- Lies under the fixed iron core of a contactor's magnet. It takes the closing blow and keeps the core from rattling under 100 pulses of pull a second.
- Below it: a flat pocket floor, 60.3 × 18.3 mm, with walls all round.
- Above it: the core's flat underside, 60 × 18 mm, 2.1 mm over the floor. Stops above the core fix this height.
- Preload wanted: about 120 N upward on the core.
- Blow: about 0.2 kg of moving parts, landing after a 6 mm stroke.
- Surroundings: cabinet air from -5 to +50 °C, warmed further by a coil of about 4.5 W.
- Quantity: 50,000 a year.

A soft layer that is always squeezed does both jobs: it presses the core against its stops and gives way when the armature lands. Silicone sponge suits the warmth beside the coil.

The sheet is 3 mm thick in a 2.1 mm gap, so it is squeezed by 0.9 mm, or 30 %. What remains can still yield under the blow. A 2 mm sheet would not even touch the core.

The outline is 59 × 17 mm, about 1000 mm². The wanted preload is then 120 / 1000 = 0.12 N/mm², which calls for a firm grade; the force is still to be tested. About 0.7 mm is left free on every side for the sponge to spread.

A flat rectangle with 2 mm corners can be cut from sheet with a steel-rule die. The pocket walls keep it in place, so it needs no adhesive.

The part in FreeCAD (millimetres):

```python
"""Cushion."""

import FreeCAD as App
import Part
from FreeCAD import Vector

STACK = 18
MAGNET_X = 30
CUSHION_T = 3

length = 2 * (MAGNET_X - 0.5)
width = 2 * (STACK / 2 - 0.5)

cushion = Part.makeBox(length, width, CUSHION_T, Vector(-length / 2, -width / 2, 0))
upright = [e for e in cushion.Edges if abs(e.CenterOfMass.z - CUSHION_T / 2) < 1e-6]
cushion = cushion.makeFillet(2, upright)

result = cushion
Part.show(result)
```
